- The hinge end of a drone's folding arm or leg.
- Datum: the hinge axis, with the tube at right angles to it.
- Tube: carbon, 16 mm outside, its end 6.5 mm from the hinge axis. It has a 2.7 mm cross hole 15 mm from that axis, square to both hinge and tube.
- Hinge pin: a fixed brass sleeve, 5 mm in diameter and 21.9 mm long.
- It turns between two flat plates that a screw draws down to the sleeve. No end play is allowed.
- In an arm, three 3 mm motor leads leave the tube's 14 mm bore and pass the sleeve on either side.
- Loads: 102 N along the hinge axis in flight; about 157 N across it when a leg lands.
- The tube must not twist, or the motor tilts.
- Hand folding, 2,000 times, outdoors. 18,000 a year.

I mould one piece in PA6-GF30 for both arms and legs, with a slide for the tube bore. It is 22 mm high, 0.1 mm more than the sleeve, so the plates nip it and take out the end play.

The nose is a fork with a 14 mm opening, which lets the leads out past the sleeve. Its two ears are 4 mm thick at the hinge. A landing gives 157 / (2 x 5 x 4) = 3.9 MPa on them. The bore is reamed to 5.03 mm after moulding for a close fit.

The tube enters a 16.1 mm bore for 14.5 mm. Slits above and below let an M2.5 cross screw close the socket on it. The screw also passes through the tube, so the tube cannot twist. A shallow hexagonal pocket holds the nut.

At the tube's end, a 13.2 mm throat covers the cut carbon edge, so the leads rub on nylon.

The model, in CadQuery:

```python
"""Root socket."""

from math import atan2, cos, degrees, radians, sin, sqrt, tan
import cadquery as cq

TUBE_D = 16
M25_HOLE = 2.7
NUT_POCKET_AF = 5.15
DRAFT = 1
SEAT_DRAFT = 0.6
GAP = 22
PIVOT_BORE = 5.03  # reamed through both ears, on a sleeve of h9
SOCKET_W, SOCKET_FLAT = 21, 10
SOCKET_BORE = TUBE_D + 0.1  # the cross screw closes it on the tube
SOCKET_NOSE_R, SOCKET_FLOOR, SOCKET_MOUTH, SOCKET_CORNER = 5, 6.5, 21, 1
SOCKET_FORK, SOCKET_FORK_END = 14, 5
SOCKET_THROAT = 13.2  # under the tube's bore, so that the motor leads lie on nylon and not on the cut carbon
SOCKET_SLIT, SOCKET_SLIT_FROM = 2, 8
CROSS_SCREW_AT = 15
NUT_POCKET_DEPTH = 1.2
LEAD_IN = 0.5


def along(origin, angle, ahead, left=0):
    """The point so far ahead of and to the left of origin, looking along angle."""
    c, s = cos(radians(angle)), sin(radians(angle))
    return origin[0] + ahead * c - left * s, origin[1] + ahead * s + left * c


SLIT_MOUTH = SOCKET_SLIT / 2 + (SOCKET_MOUTH - SOCKET_SLIT_FROM) * tan(radians(SEAT_DRAFT))
SLIT_OUTLINE = [(SOCKET_SLIT_FROM, -SOCKET_SLIT / 2), (SOCKET_MOUTH, -SLIT_MOUTH), (SOCKET_MOUTH, SLIT_MOUTH), (SOCKET_SLIT_FROM, SOCKET_SLIT / 2)]


def socket_moulding():
    """Pivot along Z at the origin, tube along +X, cross screw along Y."""
    w, h, flat, bore = SOCKET_W / 2, GAP / 2, SOCKET_FLAT / 2, SOCKET_BORE / 2
    fall = flat * tan(radians(SEAT_DRAFT))
    section = [(w, flat), (flat, h - fall), (0, h), (-flat, h - fall), (-w, flat)]
    flank = degrees(atan2(w, SOCKET_FLOOR)) + degrees(atan2(sqrt(SOCKET_FLOOR**2 + w**2 - SOCKET_NOSE_R**2), SOCKET_NOSE_R))
    nose_x, nose_y = along((0, 0), flank, SOCKET_NOSE_R)
    side = [(SOCKET_FLOOR, w), (SOCKET_MOUTH - SOCKET_CORNER, w), (SOCKET_MOUTH, w - SOCKET_CORNER)]

    outline = (
        cq.Workplane("XY")
        .moveTo(nose_x, nose_y)
        .threePointArc((-SOCKET_NOSE_R, 0), (nose_x, -nose_y))
        .polyline([(x, -y) for x, y in side] + side[::-1], includeCurrent=True)
        .close()
        .extrude(GAP, both=True)
    )
    socket = (
        cq.Workplane("YZ", origin=(-SOCKET_NOSE_R, 0, 0))
        .polyline(section + [(-y, -z) for y, z in section])
        .close()
        .extrude(SOCKET_NOSE_R + SOCKET_MOUTH)
        .intersect(outline)
    )

    # the fork lets the motor leads out of the tube
    spread = 2 * w * tan(radians(DRAFT))
    for reach in (w, -w):
        fork = (
            cq.Workplane("XZ", origin=(SOCKET_FORK_END - SOCKET_MOUTH / 2, 0, 0))
            .rect(SOCKET_MOUTH, SOCKET_FORK)
            .workplane(offset=reach)
            .rect(SOCKET_MOUTH + spread, SOCKET_FORK + spread)
            .loft(ruled=True)
        )
        socket = socket.cut(fork)

    tube_seat = (
        cq.Workplane("XY")
        .polyline([
            (SOCKET_FORK_END, 0), (SOCKET_MOUTH, 0), (SOCKET_MOUTH, bore + LEAD_IN), (SOCKET_MOUTH - LEAD_IN, bore),
            (SOCKET_FLOOR, bore), (SOCKET_FLOOR, SOCKET_THROAT / 2), (SOCKET_FORK_END, SOCKET_THROAT / 2)])
        .close()
        .revolve(360, (0, 0, 0), (1, 0, 0))
    )
    slit = cq.Workplane("XY").polyline(SLIT_OUTLINE).close().extrude(GAP, both=True)
    cross_screw = cq.Workplane("XZ").center(CROSS_SCREW_AT, 0).circle(M25_HOLE / 2).extrude(SOCKET_W, both=True)
    nut_corner_r = NUT_POCKET_AF / 2 / cos(radians(30))
    nut_pocket = (
        cq.Workplane("XZ")
        .workplane(offset=w - NUT_POCKET_DEPTH)
        .polyline([along((CROSS_SCREW_AT, 0), 60 * i, nut_corner_r) for i in range(6)])
        .close()
        .extrude(NUT_POCKET_DEPTH)
    )
    return socket.cut(tube_seat).cut(slit).cut(cross_screw).cut(nut_pocket)


moulding = socket_moulding()
pivot = cq.Workplane("XY").circle(PIVOT_BORE / 2).extrude(GAP, both=True)

result = moulding.cut(pivot)
```
